- 40 of these are needed a year, one for each machine stand.
- The part joins the stand's two low side rails at mid depth. Those are 40 mm square tubes with inner faces 760 mm apart, and their tops and undersides should be level with this part's.
- A 2 mm partition stands on top of it, 24 mm behind its front face, and holds a control panel of about 15 kg. A 2 mm cabinet floor meets its rear face 34 mm above the underside.
- In front is an open knee space. An operator may put a foot on the part: allow 800 N at the middle.
- Both ends are welded all round, and the stand is then powder coated in an oven.

The part is a beam of 760 mm between two 40 mm rails. The same 40 × 40 × 3 tube in S235 comes level with them above and below, and gives the partition a flat top to stand on.

A foot at the middle makes 800 × 760 / 4 = 152 N m if the ends are taken as hinged. With a section modulus of about 4.9 cm³ that is 31 MPa, far below yield.

Both ends are sawn square, since they butt on flat faces. Welding them all round would shut air in, which expands in the coating oven. One 4 mm hole in the underside, at mid length, lets it out where nobody sees it and dust doesn't settle.

CAD program (OpenSCAD, mm):

```openscad
// Cross low rail.

$fn = 96;

TUBE = 40;
TUBE_WALL = 3;
TUBE_R = 4;
VENT = 4;  // lets the air out of a tube that is welded shut
LEG_X = 400;
INSIDE_X = LEG_X - TUBE / 2;
eps = 0.01;

length = 2 * INSIDE_X;
underside = [[0, 0, VENT]];  // x, y, diameter

module oblong(width, height, radius) {
    offset(r = radius)
        square([width - 2 * radius, height - 2 * radius], center = true);
}

difference() {
    rotate([90, 0, 90])
        linear_extrude(height = length, center = true)
            oblong(TUBE, TUBE, TUBE_R);

    rotate([90, 0, 90])
        linear_extrude(height = length + 2 * eps, center = true)
            oblong(TUBE - 2 * TUBE_WALL, TUBE - 2 * TUBE_WALL, TUBE_R - TUBE_WALL);

    for (hole = underside)
        translate([hole[0], hole[1], -TUBE / 2 - eps])
            cylinder(d = hole[2], h = TUBE_WALL + 2 * eps);
}
```
